People grab this robot's head by the ears, and the seam between its front and back shells runs right through them. Design a backing that stops the seam from opening or stepping under a 100 N hand. Four screws hold the back shell to the head's frame; once they are out, it slides off rearwards for service. The front one stays.

From the ball's centre, x to the side and z up, the seam lies in the plane y = 0. The ball's radius is 125 mm. The ear is round about a line parallel to x, 8 mm below the centre: a cone of radius 86 at x = 70 and 50 at x = 150, closed by a dome of 240 mm radius that peaks at x = 135. Its rim is rounded by 22 mm, and its root blends into the ball with 8 mm. All this is the outside; the wall is 2.5 mm.

Another backing ends 36 degrees from the crown, and one begins at 134. Two per robot, 300 a year.

A flat strip wouldn't touch a surface that runs from ball to cone to dome, so I let the part follow the shell's inside all the way, 0.2 mm clear of it. It runs from 37 to 133 degrees from the crown, which fills the space between its neighbours and backs the whole ear.

It is 16 mm wide, half in each shell. The front half is bonded, and the back shell slides over the rest. So the strip doesn't hold the back shell forward; that is left to its four screws. I make it 4 mm thick because a gripping hand presses straight on it. The ends are chamfered by 1.2 mm.

The part is symmetrical about the seam, so turned half round it fits the other ear too. I print it on its edge, so the layers run along the strip. A hand on the back shell bends it across them, where its 4 mm keep the stress low. PETG is my choice because it gives before it cracks.

The model, in CadQuery:

```python
"""Ear lip. Backs the seam through an ear, where the head is gripped; bonded in the front half."""

import math
import cadquery as cq

GLUE = 0.2
BALL_R = 125
EAR_X, EAR_DROP, EAR_CROWN, EAR_EDGE, EAR_BLEND = 135, 8, 240, 22, 8
EAR_FLANK = ((70, 86), (150, 50))  # x, radius
HEAD_WALL = 2.5
EAR_LIP_W, EAR_LIP_T, EAR_LIP_ARC = 16, 4, (37, 133)


def polar(x, y, radius, angle):
    """The point at a radius and an angle about (x, y)."""
    return (x + radius * math.cos(angle), y + radius * math.sin(angle))


def ear_form(inset):
    """One ear on +x, about its own axis."""
    (x0, r0), (x1, r1) = EAR_FLANK
    slant = inset * math.hypot(x1 - x0, r1 - r0) / (x1 - x0)
    crown_x = EAR_X - EAR_CROWN
    crown_r = EAR_CROWN - inset
    edge_r = EAR_EDGE - inset

    # the rounded edge is tangent to the flank and to the crown
    flank_angle = math.atan2(x1 - x0, r0 - r1)  # of the flank's normal
    reach = (x0 - crown_x) * math.cos(flank_angle) + r0 * math.sin(flank_angle) - EAR_EDGE
    crown_angle = flank_angle - math.acos(reach / (EAR_CROWN - EAR_EDGE))
    edge_x, edge_y = polar(crown_x, 0, EAR_CROWN - EAR_EDGE, crown_angle)

    return (
        cq.Workplane("XY")
        .moveTo(x0, 0)
        .lineTo(x0, r0 - slant)
        .lineTo(*polar(edge_x, edge_y, edge_r, flank_angle))
        .threePointArc(
            polar(edge_x, edge_y, edge_r, (flank_angle + crown_angle) / 2),
            polar(crown_x, 0, crown_r, crown_angle),
        )
        .threePointArc(polar(crown_x, 0, crown_r, crown_angle / 2), (EAR_X - inset, 0))
        .close()
        .revolve(360, (0, 0, 0), (1, 0, 0))
    )


def head_form(inset):
    """The ball with its ear, blended together."""
    return (
        cq.Workplane("ZX")
        .sphere(BALL_R - inset)
        .union(ear_form(inset).translate((0, 0, -EAR_DROP)))
        .edges("%BSPLINE")
        .fillet(EAR_BLEND + inset)
    )


arc_points = [
    (2 * BALL_R * math.sin(math.radians(a)), 2 * BALL_R * math.cos(math.radians(a)))
    for a in EAR_LIP_ARC
]

result = (
    cq.Workplane("XZ")
    .polyline([(0, 0), *arc_points])
    .close()
    .extrude(EAR_LIP_W / 2, both=True)
    .intersect(head_form(HEAD_WALL + GLUE))
    .cut(head_form(HEAD_WALL + GLUE + EAR_LIP_T))
    .faces("%PLANE and (not |Y)")
    .edges("%CIRCLE")
    .chamfer(1.2)
)
```
